The top of a small tracked robot, where borrowers put their own equipment. Datum: the deck's middle, x across, y rearward; mm.

- Rests on four hexagon posts, 6 across flats, at (±70, ±77), threaded M3.
- Carries a controller on four M3 posts at (±23, −47) and (±23, 10). The controller's holder covers y −52 to 34.
- Leads come up from the tray at (0, −66). One ends in a plug 10.6 across that must pass with other leads beside it.
- Covers the open tray below, 170 × 254. The tracks run 11 below the deck.
- Load: 67 N parked, 23 N driving.
- The surface is handled and scraped daily.
- 150 a year; outdoors on dry ground, −10 to 45 °C.

Borrowers will drill, tape and scratch this part, so I choose ABS: tough, easy to drill, and it does not short a circuit laid on it. Sunlight makes plain ABS brittle, so the sheet must be a UV-stabilised grade.  Routing makes outline and holes at once with no tool to pay back over 150 pieces.

It measures 178 × 254 mm, which covers the tray with 4 mm to spare on each side. Thickness comes from the load. The free strip behind the controller is 93 mm long. With 67 N midway between posts 140 mm apart, 6 mm sheet sags there by 67 × 140³ / (48 × 2200 × 1674) = 1.0 mm. At 3 mm it would sag eight times as much and feel weak.

The eight screw holes are 3.4 mm, plain, because the posts carry the threads. The lead hole is 25 mm across, so the 10.6 mm plug passes beside the other leads, and its edge stays 1.5 mm clear of the controller's holder.

CAD program (OpenSCAD, mm):

```openscad
// Deck.

$fn = 96;

M3_CLEAR = 3.4;
DECK_WIDTH = 178;
DECK_LENGTH = 254;
DECK_THICK = 6;
DECK_HOLE_D = 25;
DECK_HOLE_Y = -66;
STANDOFF_X = 70;
STANDOFF_Y = 77;
POST_X = 23;
POST_YS = [-47, 10];
STANDOFFS = [for (x = [-STANDOFF_X, STANDOFF_X], y = [-STANDOFF_Y, STANDOFF_Y]) [x, y]];
POSTS = [for (y = POST_YS, x = [-POST_X, POST_X]) [x, y]];

linear_extrude(DECK_THICK)
    difference() {
        square([DECK_WIDTH, DECK_LENGTH], center = true);
        for (p = concat(STANDOFFS, POSTS))
            translate(p) circle(d = M3_CLEAR);
        translate([0, DECK_HOLE_Y]) circle(d = DECK_HOLE_D);
    }
```
